This is the pressure housing of a compact air cylinder, 3,000 a year, bolted to a welding fixture by four M8 socket screws on a 60 mm square with their heads sunk at either end. From its front face, a 65 × 2.5 mm retaining ring sits at 4 to 6.5 mm and holds a collar with a 64.9 mm flange and a 62.9 mm pilot; a 63 mm piston seal runs behind it; and a 62.9 mm rear cover, inserted from the front, must stop with its shoulder at 109.5 mm around a 59.9 mm spigot, whose thin rim is then staked outward over a 1.2 mm chamfer at the housing's rear face to keep the cover there. Two R1/4 valves enter one side at 15 and 101.5 mm and feed the chambers at about 18 and 103 mm, switches clamp to another side with a 5.5 × 1.8 mm nut bar, and the housing must stay within 125 mm length and hold 1.5 MPa, 4.7 kN on each end and piston blows of about 13 kN.

The outside is the same along the whole length, so I extrude it in 6063-T6 and machine only the ends, bore and ports. Lugs at the corners hold the 9 mm bolt holes; between them the flats lie at 70 mm, which leaves a 3.5 mm wall. That is too thin for a pipe thread, so one side carries a ridge, and the 12 mm deep ports end 2.0 mm short of the bore, and the front one 1.0 mm short of the wider mouth. Each 4 mm air drilling is set off to the rear of its port's axis: the front one by 3.3 mm, to clear the collar's seal, whose groove ends at 14.8 mm; the rear one by 1.8 mm, to open behind the piston, which stops at 103.5 mm, yet end short of the cover's seal, whose groove starts at 106.2 mm.

Three rails with a 4 mm mouth take the nut bar on any free side. The boring bar leaves a 2.5 mm lip at the rear, 60 mm inside, which carries the cover directly. The mouth is 65 mm with a 30° cone down to the bore, so seals pass the ring groove unhurt. The bore is honed to 63.05 mm, because hard anodising takes some of that back. The body is 112 mm long.

CAD program (build123d, mm):

```python
"""Body."""

from math import radians, tan
from build123d import *

BREAK = 0.4
BORE = 63  # H8, the standard bore of this frame
BORE_OVER = 0.05  # as honed; the hard anodising takes half of it back
BODY_L = 112
BODY_W = 77
FLAT_W = 70
LUG_W = 13
LUG_CHAMFER = 4.2
RIDGE_H, RIDGE_TOP_W, RIDGE_ROOT_W = 7, 19, 21
RAIL_W, RAIL_H, RAIL_MOUTH = 7.8, 3, 4
RAIL_ROOM_W, RAIL_LIP = 5.8, 0.8  # takes the nut bar, or a DIN 562 M3 square nut
SLOT_D, SLOT_MOUTH, SLOT_OFFSET, SLOT_SINK = 4.2, 3, 19.2, 3
PROFILE_R = 0.3
BOLT_PITCH, BOLT_HOLE_D = 60, 9  # for ISO 4762 M8
BOLT_SINK_D, BOLT_SINK_L = 14, 10.5
MOUTH_D, MOUTH_CHAMFER = 65, 0.7
LEAD_ANGLE = 30
RING_T, RING_GROOVE_D, RING_GROOVE_W = 2.5, 68, 2.7  # JIS B 2804, 65 x 2.5
COLLAR_AT = 6.5
COLLAR_FLOAT = 0.4  # room for the ring to spring in; the air then holds the collar on the ring
LIP_AT, LIP_D, LIP_CHAMFER = 109.5, 60, 1.2  # left standing by the boring bar; it takes the air's load and the piston's blow from the rear cover
PORT_AT = (15, BODY_L - 10.5)
PORT_D = 13.157
PORT_DRILL_L = 12
PORT_THREAD_L, PORT_RECESS_D = 7.5, 13.4  # ISO 7-1: 6.7 of full thread at least where it runs out freely into a recess
ORIFICE_D, ORIFICE_OFFSETS = 4, (3.3, 1.8)  # clear of the gasket in front and of the cover's O-ring behind
RING_AT = COLLAR_AT - RING_T
RIDGE_TOP = BODY_W / 2 + RIDGE_H
CONE_L = (MOUTH_D - BORE) / 2 / tan(radians(LEAD_ANGLE))
FLANGE_L = 3


def half_section(*points):
    """A closed outline of (radius, z) points, to be revolved about z."""
    with BuildSketch(Plane.XZ) as section:
        Polygon(*points, align=None)
    return section.sketch


def body_section():
    """The extruded section: corner lugs, port ridge, three rails, eight switch slots and the bolt holes."""
    out, flat = BODY_W / 2, FLAT_W / 2
    crest, foot = out - LUG_W, out - LUG_W - (out - flat) + PROFILE_R
    with BuildSketch() as section:
        Rectangle(FLAT_W, FLAT_W)
        with PolarLocations(0, 4):
            Polygon((flat, foot), (out, crest), (out, out - LUG_CHAMFER), (out - LUG_CHAMFER, out), (crest, out), (foot, flat), align=None)
        Polygon((-flat, RIDGE_ROOT_W / 2), (-RIDGE_TOP, RIDGE_TOP_W / 2), (-RIDGE_TOP, -RIDGE_TOP_W / 2), (-flat, -RIDGE_ROOT_W / 2), align=None)
        with PolarLocations(flat, 3, start_angle=-90, angular_range=270):
            Rectangle(RAIL_H, RAIL_W, align=(Align.MIN, Align.CENTER))
            Rectangle(RAIL_H - RAIL_LIP, RAIL_ROOM_W, align=(Align.MIN, Align.CENTER), mode=Mode.SUBTRACT)
            Rectangle(RAIL_H, RAIL_MOUTH, align=(Align.MIN, Align.CENTER), mode=Mode.SUBTRACT)
        with PolarLocations(flat - SLOT_SINK, 4), GridLocations(0, 2 * SLOT_OFFSET, 1, 2):
            Circle(SLOT_D / 2, mode=Mode.SUBTRACT)
            Rectangle(SLOT_SINK, SLOT_MOUTH, align=(Align.MIN, Align.CENTER), mode=Mode.SUBTRACT)
        fillet(section.vertices(), PROFILE_R)
        with GridLocations(BOLT_PITCH, BOLT_PITCH, 2, 2):
            Circle(BOLT_HOLE_D / 2, mode=Mode.SUBTRACT)
    return section.sketch


bore, mouth, lip = (BORE + BORE_OVER) / 2, MOUTH_D / 2, LIP_D / 2
cone_at = COLLAR_AT + FLANGE_L + COLLAR_FLOAT
with BuildPart() as body:
    extrude(body_section(), BODY_L)
    revolve(half_section((0, 0), (mouth + MOUTH_CHAMFER, 0), (mouth, MOUTH_CHAMFER), (mouth, cone_at), (bore, cone_at + CONE_L), (bore, LIP_AT),
                         (lip, LIP_AT), (lip, BODY_L - LIP_CHAMFER), (lip + LIP_CHAMFER, BODY_L), (0, BODY_L)), Axis.Z, mode=Mode.SUBTRACT)
    with Locations((0, 0, RING_AT + RING_GROOVE_W / 2)):
        Cylinder(RING_GROOVE_D / 2, RING_GROOVE_W, mode=Mode.SUBTRACT)
    for end in (Plane.XY.reverse(), Plane.XY.offset(BODY_L)):
        with Locations(end), GridLocations(BOLT_PITCH, BOLT_PITCH, 2, 2):
            CounterSinkHole(BOLT_SINK_D / 2, BOLT_SINK_D / 2 + BREAK, BOLT_SINK_L, 90)
    for at, offset in zip(PORT_AT, ORIFICE_OFFSETS):
        with Locations(Plane((-RIDGE_TOP, 0, at), x_dir=(0, 0, 1), z_dir=(-1, 0, 0))):
            CounterSinkHole(PORT_D / 2, PORT_D / 2 + BREAK, PORT_THREAD_L, 90)
            with Locations((0, 0, -PORT_DRILL_L)):
                Cylinder(PORT_RECESS_D / 2, PORT_DRILL_L - PORT_THREAD_L, align=(Align.CENTER, Align.CENTER, Align.MIN), mode=Mode.SUBTRACT)
            with Locations((offset, 0)):
                Hole(ORIFICE_D / 2, RIDGE_TOP - BORE / 2 + 1)

result = body.part
```
